This part carries everything on a 27 g indoor racing quadcopter and guards its propellers; 20,000 are needed a year. Measured from the aircraft's middle at floor level, four motors stand at x and y = ±23 mm with their mounting faces 3.9 mm up, each held by three M1.4 x 3 screws on a 6.6 mm circle, with a 2.6 mm bearing flange protruding below; their 31 mm propellers sweep from 13.6 to 15.8 mm up at the tips. A circuit board rests on four grommets (2.4 mm bore, 4.6 mm outside, between heights 12.0 and 16.1 mm) on the x and y axes, 18 mm out, where 1.2 x 4 mm screws also hold a cover. An 11 x 6.4 mm stick cell slides in along y underneath by hand and must stay put in flight, and the whole falls 2 m onto hard floors.

The falls ask for a tough, light part, and the volume pays for a mould, so it is one PP injection moulding. Each ring is 35 mm across and 3.4 mm deep, with a 0.72 mm wall and a rolled lip; it clears the blade tips by at least 0.7 mm. Three forked struts, 1.2 mm thick, carry each motor seat and meet the ring at six places about 60 degrees apart, so no long stretch of ring is unsupported.

Bars and bridges tie the rings together, and the bridges carry the posts, bored about 0.95 mm for the screws. Four hooked arms hold the cradle. Its rails stand 11.4 mm apart, and its four straps bow inward to 5.8 mm, so they squeeze the 6.4 mm cell and need no latch. The upper straps start 2.8 mm beyond the lower ones along y. Nothing then overlaps from above, and a two-plate mould without slides forms it all.

The model, in build123d:

```python
"""Frame."""

import functools
import math
from build123d import *

MOTOR_XY = 23
POST_R = 18  # 25.5 mm board pattern, turned 45 degrees
CORNERS = {
    "front right": (-MOTOR_XY, -MOTOR_XY, -1, 165),
    "front left": (MOTOR_XY, -MOTOR_XY, 1, 100),
    "rear left": (MOTOR_XY, MOTOR_XY, -1, 141),
    "rear right": (-MOTOR_XY, MOTOR_XY, 1, 248),
}
RING_R, RING_TOP, RING_BOTTOM, RING_WALL, LIP_R = 17.5, 16.2, 12.8, 0.72, 0.45
RING_BORE = 16.2  # radius at the lower edge
LIP_Z = RING_TOP - LIP_R
SEAT_Z, SEAT_T, SEAT_LOBE_R, SEAT_BORE, SEAT_HOLE = 3.9, 1.2, 1.6, 3.6, 1.6
BASKET_FLAT, BASKET_BEND, BASKET_SLOPE = 7.7, 6.5, 64  # a strut runs flat, bends, and climbs at this angle
STRUT_FLANK = [(7.3, 1.1), (11.15, 3.35), (13.05, 7.25), (15.2, 10.5)]  # ends of tangent arcs, in plan
STRUT_CROTCH = [(11.25, 0), (11.65, 1.3), (13.9, 5.95), (16.5, 9.1)]
STRUT_DRAFT = 0.6
SKID_AT, SKID_D, SKID_Z = 10.3, 1.7, 2.9
BAR_AT, BAR_BOTTOM, BAR_T, BAR_BEND_R = 26.5, 13, 0.75, 34  # the bars between the rings bow inward
BRIDGE_BOTTOM, BRIDGE_T, BRIDGE_SLOPE = 10, 1.1, (3.6, 6.0)
PAD_D, PAD_TOP, PIN_TOP = 4.6, 12, 16.1
PIN_D, PILOT_D = 2.4, 0.95  # the post inside a grommet
CELL_W, CELL_H, STRAP_T = 11, 6.4, 1  # cradle for a 300 mAh stick cell
CRADLE_TOP = CELL_H + 2 * STRAP_T
CRADLE_W, CRADLE_WALL, CRADLE_DRAFT = 11.4, 1.1, 0.07
STRAP_BOW, STRAP_LEAD_IN = 0.25, (0.5, 0.35)  # all four straps bow toward the cell and are its springs; the ramps on their edges
LOW_STRAP, TOP_STRAP = (3.3, 5.3), (8, 10.7)
RAIL_Z = (2.2, 3.6)
HANGER_ANGLE, HANGER_W, HANGER_BOTTOM, HANGER_REACH = 9, 1.9, 6, 21.2
MOTOR_PCD = 6.6
MIN_Z = (Align.CENTER, Align.CENTER, Align.MIN)
MOTORS = {name: Location((x, y, SEAT_Z), (0, 0, math.degrees(math.atan2(y, x)))) for name, (x, y, _, _) in CORNERS.items()}


def polar(r, degrees):
    return r * math.cos(math.radians(degrees)), r * math.sin(math.radians(degrees))


def both_sides(half):
    """A closed outline from its right half."""
    return [*half, *((-x, y) for x, y in reversed(half) if x)]


def turned(profile):
    """A solid of revolution about z, from (radius, z) corners."""
    with BuildPart() as body:
        with BuildSketch(Plane.XZ):
            with BuildLine():
                Polyline(*profile, close=True)
            make_face()
        revolve(axis=Axis.Z)
    return body.part


def prism(plane, corners, half_length):
    """An outline on a plane, drawn out to both sides."""
    with BuildPart() as body:
        with BuildSketch(plane):
            with BuildLine():
                Polyline(*corners, close=True)
            make_face()
        extrude(amount=half_length, both=True)
    return body.part


@functools.cache
def basket_room(depth, rim):
    """The bowl that the struts follow, grown by depth; rim: its corners from the ring's lower edge upward."""
    bend, centre = BASKET_BEND + depth, Vector(BASKET_FLAT, SEAT_Z + BASKET_BEND)
    arc = [centre + Vector(*polar(bend, a - 90)) for a in (0, BASKET_SLOPE / 2, BASKET_SLOPE)]
    with BuildPart() as bowl:
        with BuildSketch(Plane.XZ):
            with BuildLine():
                ThreePointArc(*arc)
                Polyline(arc[2], *rim, (0, rim[-1][1]), (0, SEAT_Z - depth), arc[0])
            make_face()
        revolve(axis=Axis.Z)
    return bowl.part


def duct_room():
    """What the ring and its struts enclose."""
    return basket_room(0, ((RING_BORE, RING_BOTTOM), (RING_R - LIP_R - 0.2, LIP_Z)))


def duct_core():
    """The same, sunk a little into struts and ring, and open upward."""
    return basket_room(0.06, ((RING_BORE + 0.03, RING_BOTTOM), (RING_R - LIP_R, LIP_Z), (RING_R - LIP_R, RING_TOP + 1)))


@functools.cache
def duct():
    """A guard ring with three forked struts and the motor's seat; +x points away from the aircraft's middle."""
    with BuildPart() as strut:
        with BuildSketch(-Plane.XY.offset(RING_TOP)):
            with BuildLine():
                for ends, way in ((STRUT_FLANK, (1, 0)), (STRUT_CROTCH, (0, 1))):
                    for start, end in zip(ends, ends[1:]):
                        way = TangentArc(start, end, tangent=way) % 1
                Line(STRUT_FLANK[-1], STRUT_CROTCH[-1])
                Polyline(STRUT_FLANK[0], (SEAT_BORE / 4, STRUT_FLANK[0][1]), (SEAT_BORE / 4, 0))
                mirror(about=Plane.XZ)
            make_face()
        extrude(amount=RING_TOP, taper=STRUT_DRAFT)
    with BuildPart() as part:
        with BuildSketch():
            RegularPolygon(MOTOR_PCD / 2 + 2 * SEAT_LOBE_R, 3)
        extrude(amount=RING_TOP)
        with PolarLocations(0, 3):
            add(strut.part)
        add(basket_room(SEAT_T, ((RING_R - 0.25, RING_BOTTOM - 0.6), (RING_R - 0.12, LIP_Z - 0.1), (RING_R - LIP_R, LIP_Z))), mode=Mode.INTERSECT)
        with PolarLocations(SKID_AT, 3):
            with Locations((0, 0, SKID_Z)):
                Cone(SKID_D / 2 - 0.25, SKID_D / 2 - 0.1, SEAT_T - 0.2, align=MIN_Z)
        add(duct_room(), mode=Mode.SUBTRACT)
        with BuildSketch(Plane.XZ):
            with BuildLine():
                lip = ThreePointArc((RING_R, LIP_Z), (RING_R - LIP_R, RING_TOP), (RING_R - 2 * LIP_R, LIP_Z))
                Polyline(lip @ 1, (RING_BORE, RING_BOTTOM), (RING_BORE + RING_WALL, RING_BOTTOM), (RING_R - 0.22, LIP_Z - LIP_R), lip @ 0)
            make_face()
        revolve(axis=Axis.Z)
        Cylinder(SEAT_BORE / 2, RING_TOP, mode=Mode.SUBTRACT)
        with PolarLocations(MOTOR_PCD / 2, 3):
            Cylinder(SEAT_HOLE / 2, RING_TOP, mode=Mode.SUBTRACT)
    return part.part


def ring_places():
    return [Location((0, 0, -SEAT_Z)) * place for place in MOTORS.values()]


def ring_links():
    """The outer bar and the inner bridge with its board post, between the two rear rings."""
    half = MOTOR_XY - RING_BORE + 1.5
    with BuildPart() as part:
        with BuildSketch(Plane.YZ):
            with BuildLine():
                top = ThreePointArc((BAR_AT - LIP_R - 0.05, LIP_Z), (BAR_AT, RING_TOP - 0.05), (BAR_AT + LIP_R + 0.05, LIP_Z))
                Polyline(top @ 1, (BAR_AT + BAR_T / 2, BAR_BOTTOM), (BAR_AT - BAR_T / 2, BAR_BOTTOM), top @ 0)
            make_face()
        revolve(axis=Axis((0, BAR_AT + BAR_BEND_R, 0), (0, 0, 1)))
        Box(2 * half, 2 * (BAR_AT + BAR_BEND_R), 2 * RING_TOP + 1, mode=Mode.INTERSECT)
        side = both_sides([(half, BRIDGE_BOTTOM), (half, LIP_Z + 0.1), (BRIDGE_SLOPE[1], LIP_Z + 0.1), (BRIDGE_SLOPE[0], PAD_TOP - 0.2)])
        across = both_sides([(BRIDGE_T / 2 - 0.12, BRIDGE_BOTTOM - 1), (BRIDGE_T / 2, RING_TOP)])
        with Locations((0, POST_R)):
            add(prism(Plane.XZ, side, BRIDGE_T) & prism(Plane.YZ, across, half + 1))
            add(turned([(0, BRIDGE_BOTTOM - 0.2), (PAD_D / 2 - 0.5, BRIDGE_BOTTOM - 0.2), (PAD_D / 2 - 0.02, BRIDGE_BOTTOM + 1), (PAD_D / 2, PAD_TOP),
                        (PIN_D / 2 + 0.03, PAD_TOP), (PIN_D / 2 - 0.02, PIN_TOP), (PILOT_D / 2 + 0.02, PIN_TOP), (PILOT_D / 2 - 0.02, PAD_TOP), (0, PAD_TOP)]))
        with Locations(*ring_places()[2:]):
            add(duct_core(), mode=Mode.SUBTRACT)
    return part.part


def hanger():
    """The hooked arm from the inside of a ring to a corner of the cradle, along +x from the ring's middle."""
    with BuildPart() as part:
        with BuildSketch(Plane.XZ) as side:
            with BuildLine():
                Polyline((RING_R - LIP_R, LIP_Z + 0.1), (RING_R + 0.15, LIP_Z + 0.1), (RING_R + 0.6, CRADLE_TOP - 0.3), (HANGER_REACH - 1.5, CRADLE_TOP - 0.1), (HANGER_REACH, CRADLE_TOP - 0.1),
                         (HANGER_REACH, CRADLE_TOP - STRAP_T + 0.1), (HANGER_REACH - 2.4, HANGER_BOTTOM), (RING_BORE + 0.6, HANGER_BOTTOM), (RING_BORE + 0.3, RING_BOTTOM), close=True)
            make_face()
            fillet(side.vertices().group_by(Axis.Y)[0], 1.2)
        extrude(amount=HANGER_W, both=True)
        add(prism(Plane.YZ, both_sides([(HANGER_W / 2 - 0.15, HANGER_BOTTOM - 1), (HANGER_W / 2, RING_TOP)]), MOTOR_XY), mode=Mode.INTERSECT)
    return part.part


def strap(span, z, way):
    """A strap across the cradle at height z, bowed up (way = 1) or down, with a ramp on both edges that meet the cell."""
    half, (near, far), (run, drop) = CRADLE_W / 2, span, STRAP_LEAD_IN
    bend_r = (half**2 + STRAP_BOW**2) / (2 * STRAP_BOW)
    back, face = (z + way * (STRAP_BOW + side * STRAP_T / 2) for side in (-1, 1))
    with BuildPart() as part:
        with BuildSketch(Plane.YZ):
            Polygon((near, back), (far, back), (far, face - way * drop), (far - run, face), (near + run, face), (near, face - way * drop), align=None)
        revolve(axis=Axis((0, 0, face - way * bend_r), (0, 1, 0)))
        with Locations((0, 0, z)):
            Box(CRADLE_W + CRADLE_WALL, 2 * MOTOR_XY, 4 * STRAP_T, mode=Mode.INTERSECT)
    return part.part


def cradle():
    """Two side rails, two straps over the cell and two under it."""
    inner, outer = CRADLE_W / 2, CRADLE_W / 2 + CRADLE_WALL
    lean, edge = 0.15, 0.05
    straps = [strap((near + edge, far - edge), z, way) for (near, far), z, way in ((LOW_STRAP, STRAP_T / 2 + edge, 1), (TOP_STRAP, CRADLE_TOP - STRAP_T / 2 - edge, -1))]
    with BuildPart() as part:
        add(prism(Plane.XZ, both_sides([(outer - CRADLE_DRAFT, 0), (outer + CRADLE_DRAFT, CRADLE_TOP)]), TOP_STRAP[1]))
        side = [(0, RAIL_Z[0]), (LOW_STRAP[0] - lean, RAIL_Z[0]), (LOW_STRAP[0], 0), (LOW_STRAP[1], 0), (LOW_STRAP[1] + lean, RAIL_Z[0] + 0.6), (TOP_STRAP[0] + 0.4, CRADLE_TOP - 1.8),
                (TOP_STRAP[1], CRADLE_TOP - 1.5), (TOP_STRAP[1], CRADLE_TOP), (TOP_STRAP[0], CRADLE_TOP), (LOW_STRAP[0] + 0.7, RAIL_Z[1]), (0, RAIL_Z[1])]
        add(prism(Plane.YZ, both_sides(side), CELL_W), mode=Mode.INTERSECT)
        add(prism(Plane.XZ, both_sides([(inner, 0), (inner + CRADLE_DRAFT, CRADLE_TOP)]), MOTOR_XY), mode=Mode.SUBTRACT)
        add(straps + [band.mirror(Plane.XZ) for band in straps])
    return part.part


@functools.cache
def make_frame():
    with BuildPart() as frame:
        with Locations(*ring_places()):
            add(duct())
        links = ring_links()
        with PolarLocations(0, 4):
            add(links)
        arm = hanger()
        for place, (_, _, sense, _) in zip(ring_places(), CORNERS.values()):
            add(place * Rot(0, 0, 180 + sense * HANGER_ANGLE) * arm)
        add(cradle())
    return frame.part


result = make_frame()
```
